A vacuum adapter has a flange at each end, and this part is the passage between them. Take the seat in the first flange as datum.

- First flange: socket 101.9 mm across and 10.3 mm deep, bore 96.8 mm beyond the seat.
- Second flange: seat 94 mm from the datum, socket 101.9 mm across and 5.5 mm deep. Beyond the seat is a lip 2 mm thick with a 97.6 mm bore.
- Both joints are fused from inside without filler and must be gas-tight.
- The part must not narrow the 96.8 mm passage.
- Air outside, high vacuum inside: 1 bar on the wall and 0.8 kN of end thrust. Collapse pressure at least 4 bar.
- Service from -20 to 150 °C; 300 pieces a year.

Stock 4 inch tube in 304 stainless fits the sockets at its nominal size: 101.6 mm outside leaves 0.15 mm of play a side. Oversize tube is skimmed at the ends. It is sawn, then faced square to 94 mm, because the ends set the distance between the flanges.

The wall is 2 mm. That gives a 97.6 mm bore, flush with the second flange, and matches its lip, so both edges melt at the same rate. A 3 mm wall would narrow the passage to 95.6 mm. Collapse, taken as for a long tube, is at 2 × 193,000 / 0.91 × (2 / 99.6)³ = 3.4 MPa, or 34 bar. The thrust adds only 800 N / 626 mm² = 1.3 MPa.

The outer edges have a 0.4 mm chamfer, which leads into the socket and clears its corner. The inner edges stay square, since a chamfer there would open a groove that a weld without filler can't close.

The model, in CadQuery:

```python
"""Tube. From z = 0 up. The ends stay square at the bore, where they are welded."""

import cadquery as cq

LENGTH = 110  # face to face
TUBE_OD = 101.6
TUBE_WALL = 2
TUBE_BORE = TUBE_OD - 2 * TUBE_WALL
TUBE_CHAMFER = 0.4  # leads into the socket and clears its corner
CF_SETBACK = 9.5  # face to tube end
ISO_SETBACK = 6.5  # face to tube end; leaves a weld lip as thick as the tube
TUBE_LENGTH = LENGTH - CF_SETBACK - ISO_SETBACK

result = (
    cq.Workplane("XY")
    .circle(TUBE_OD / 2)
    .extrude(TUBE_LENGTH)
    .faces("<Z or >Z")
    .edges()
    .chamfer(TUBE_CHAMFER)
    .cut(cq.Workplane("XY").circle(TUBE_BORE / 2).extrude(TUBE_LENGTH))
)
```
